- The foremost plate of a syringe pump: it gives the barrel a second rest and fixes the front ends of two guide rods. Heights are from the table.
- It is carried by four M3 posts on its rear face, at ±20, heights 31 and 45.
- The 6 mm rods butt on the rear face at ±20, height 38. Their ends have M3 threads and 0.5 mm chamfers. Each rod pulls or pushes with up to 32 N.
- Barrels of 6 to 14 mm lie in it, dropped in from above. The first rest, 15 mm behind, seats them at axis heights of 54.5 to 65.2, on flanks 20 degrees from upright.
- Two clamp anchors, 10.5 mm wide and 7.3 to 8.7 high, enter at ±22 with undersides at height 51, and lift with 80 N each.
- Behind its centreline lie the 8 mm lead screw, at height 41.5, which ends 7.5 mm short of the rear face, and the rear stop's M4 screw, at height 23, with its head to the front. The plate is open in line with both.
- Two other plates already stand on the table and level the pump.
- Yearly need: 300.

The barrel must lie straight across both rests, so the notch repeats the first one: flanks at 20 degrees and a 3.5 mm root radius centred at height 55. Laser-cut acrylic gives that outline directly. The plunger's thrust doesn't pass through here, so 8 mm sheet is enough.

The plate starts 18 mm above the table. A third foot would rock the pump on the two that level it.

Each rod's screw passes a 3.4 mm hole, smaller than the rod, so the rod's end seats on the acrylic. Tightened to 0.1 N m, an M3 screw pulls about 160 N, five times the rod's load. On the 10.6 mm² ring under the chamfered end that is about 15 MPa, so it shouldn't be tightened further.

The anchors' windows are 11 x 8.8 mm, which takes the thickest anchor, and have round corner reliefs against cracks.

The model, in CadQuery:

```python
"""Outer plate, laid flat on its front face: y is the height above the table."""

import math
import cadquery as cq

WIDTH = 60
THIN = 8
PLATE_TOP = 68
SMALL_R = 2
AXIS_Z = 41.5
OUTER_PLATE_FOOT = 18
M3_CLEAR = 3.4
M4_CLEAR = 4.5
ROD_X = 20
ROD_Z = 38
NOSE_OFFSET = 7
NOTCH_R, NOTCH_Z, NOTCH_ANGLE, NOTCH_LIP_R = 3.5, 55, 20, 1
NOTCH_APEX = NOTCH_Z - NOTCH_R / math.sin(math.radians(NOTCH_ANGLE))
STUD_X = 22
BLOCK_Z, TENON_W = 51, 10.5
TENON_PLAY, SHEET_PLAY = 0.5, 0.8
RELIEF_R, RELIEF_INSET = 1.5, 1  # round reliefs keep the windows' corners from cracking
KFL_HOLES = 37
SCREW_CLEAR = 10.8
SIDES = (-1, 1)
AXIS_AT = (0, AXIS_Z)
ROD_AT = [(s * ROD_X, ROD_Z) for s in SIDES]
NOSE_AT = [(x, z + s * NOSE_OFFSET) for s in SIDES for x, z in ROD_AT]
KFL_AT = [(0, AXIS_Z + s * KFL_HOLES / 2) for s in SIDES]
WINDOW_W, WINDOW_H = TENON_W + TENON_PLAY, THIN + SHEET_PLAY
WINDOW_AT = [(s * STUD_X, BLOCK_Z + WINDOW_H / 2) for s in SIDES]


def cradle_plate(foot):
    """A plate with the barrel's notch and the two windows for the clamp anchors."""
    half = (PLATE_TOP - NOTCH_APEX) * math.tan(math.radians(NOTCH_ANGLE))
    notch = (
        cq.Workplane("XY")
        .polyline([(0, NOTCH_APEX), (half, PLATE_TOP), (-half, PLATE_TOP)])
        .close()
        .extrude(THIN)
    )
    lips = cq.selectors.BoxSelector(
        (-half - 1, PLATE_TOP - 1, 0), (half + 1, PLATE_TOP + 1, THIN)
    )
    return (
        cq.Workplane("XY")
        .box(WIDTH, PLATE_TOP - foot, THIN, centered=(True, False, False))
        .translate((0, foot, 0))
        .edges("|Z")
        .fillet(SMALL_R)
        .cut(notch)
        .edges(cq.selectors.NearestToPointSelector((0, NOTCH_APEX, THIN / 2)))
        .fillet(NOTCH_R)
        .edges("|Z")
        .edges(lips)
        .fillet(NOTCH_LIP_R)
        .faces(">Z")
        .workplane(origin=(0, 0, THIN))
        .pushPoints(WINDOW_AT)
        .rect(WINDOW_W, WINDOW_H)
        .cutThruAll()
        .pushPoints(WINDOW_AT)
        .rect(WINDOW_W - 2 * RELIEF_INSET, WINDOW_H - 2 * RELIEF_INSET, forConstruction=True)
        .vertices()
        .circle(RELIEF_R)
        .cutThruAll()
    )


plate = (
    cradle_plate(OUTER_PLATE_FOOT)
    .faces(">Z")
    .workplane(origin=(0, 0, THIN))
    .pushPoints([AXIS_AT])
    .hole(SCREW_CLEAR)
    .pushPoints(NOSE_AT)
    .hole(M3_CLEAR)
    .pushPoints(ROD_AT)  # for the rods' end screws
    .hole(M3_CLEAR)
    .pushPoints(KFL_AT[:1])
    .hole(M4_CLEAR)
)

result = plate
```
